A wafer scriber lowers its diamond on a pair of side arms that rock by 2.4° about an axle, and this is the left one. From that axle (Ø5 mm, reaching 2.8 mm past the spacer that the arm bears on, and tapped M3 for an end screw with a 7 mm washer), the tool lever's Ø5 mm axle lies 71 mm forward and 26 mm down; a cross plate rests 16 mm below the axle with M2.5 screws 72 and 50 mm forward, and a tail plate 24 mm above it with M3 screws 85 and 117 mm to the rear. A fixed beam passes 3.5 mm inside the arm, a spring presses the lever outward on it with 17 N, and the tail carries a few newtons of spring force. Light moving parts land softly; 40 a year.

The front plate and the tail plate lie 40 mm apart in height, so the arm is cranked: a low limb 16 mm high in front, a 20 mm wide web at the axle, and a high limb of 17 mm behind. All of it is one flat outline, milled from 6 mm aluminium. It weighs about 4,150 mm² × 6 mm × 0.0027 g/mm³ = 67 g; steel would triple that, and it has to be started and stopped at each landing.

Sideways the limb is slim. Alone, it would bend by 17 × 61³ / (3 × 69,000 × 288) = 0.06 mm under the lever's spring. The cross plate's front screw therefore stands almost over the lever's axle and ties the arm there. Its hole stops 1 mm above the axle's bore.

A recess of Ø10, 3 mm deep, in the outer face sinks the washer and screw that draw the arm against its spacer. An M3 hole from the front takes the screw that locks the lever's axle.

CAD program (build123d, mm):

```python
"""Left arm."""

from build123d import *

PITCH = {2: 0.4, 2.5: 0.45, 3: 0.5, 4: 0.7, 5: 0.8, 6: 1}
ARM_Y, ARM_Z = 139, 252
LEVER_Y = 68
LEVER_Z = 226
ARM_T = 6
ARM_FRONT, ARM_REAR, ARM_LOW = 63, 265, (220, 236)
ARM_HIGH, ARM_WEB = (259, 276), 20
AXLE_D = 5
CROSS_SCREWS_Y = (67, 89)
TAIL_SCREWS_Y = (224, 256)
X, Y, Z = Vector(1, 0, 0), Vector(0, 1, 0), Vector(0, 0, 1)
ORIGIN = (0, 0, 0)
CUT = Mode.SUBTRACT
STANDING = (Align.CENTER, Align.CENTER, Align.MIN)


def at(point, way=Z, along=None):
    """The place at point whose z axis is way."""
    return Location(Plane(origin=point, x_dir=along, z_dir=way))


def about(half, middle=0):
    return middle - half, middle + half


def less(sizes, datum):
    return tuple(size - datum for size in sizes)


def rod(d, length, way, *starts, mode=Mode.ADD):
    with Locations(*(at(start, way) for start in starts)):
        Cylinder(d / 2, length, align=STANDING, mode=mode)


def drill(d, depth, way, *mouths):
    rod(d, depth, way, *mouths, mode=CUT)


def tap(size, depth, way, *mouths):
    """Blind threads; the core drill goes three pitches deeper."""
    drill(size, depth, way, *mouths)
    drill(size - PITCH[size], depth + 3 * PITCH[size], way, *mouths)


def prism(way, span, corners, mode=Mode.ADD):
    """Extrudes corners (u, v, radius) over span along X (y, z), Y (x, z) or Z (x, y)."""
    plane = Plane.YZ.offset(span[0]) if way == X else Plane.XZ.offset(-span[0]) if way == Y else Plane.XY.offset(span[0])
    with BuildSketch(plane, mode=Mode.PRIVATE) as outline:
        Polygon(*(corner[:2] for corner in corners), align=None)
        for u, v, radius in (corner for corner in corners if len(corner) == 3 and corner[2]):
            fillet(outline.vertices().sort_by_distance((u, v, 0))[0], radius)
    extrude(outline.sketch, amount=span[1] - span[0], dir=way, mode=mode)


def cranked_arm(side):
    """About the arm's axle; side is where its outer face looks."""
    (front, rear), low, high, web = less((ARM_FRONT, ARM_REAR), ARM_Y), less(ARM_LOW, ARM_Z), less(ARM_HIGH, ARM_Z), ARM_WEB / 2
    pin = (LEVER_Y - ARM_Y, LEVER_Z - ARM_Z)
    prism(X, about(ARM_T / 2), [(front, low[0], 3), (web, low[0], 5), (web, high[0], 3), (rear, high[0]), (rear, high[1]), (-web, high[1], 3), (-web, low[1], 3), (front, low[1])])
    drill(AXLE_D, ARM_T, X, (-ARM_T / 2, 0, 0), (-ARM_T / 2, *pin))
    drill(10, ARM_T / 2, X * side, ORIGIN)
    drill(3, LEVER_Y - ARM_FRONT, -Y, (0, *pin))
    for d, depth in ((2.5, 5.7), (2.5 - PITCH[2.5], 6.5)):  # the front thread stops short of the lever axle's bore
        drill(d, depth, -Z, *((0, y - ARM_Y, low[1]) for y in CROSS_SCREWS_Y))
    tap(3, 8, -Z, *((0, y - ARM_Y, high[1]) for y in TAIL_SCREWS_Y))


with BuildPart() as arm:
    cranked_arm(-1)

result = arm.part
```
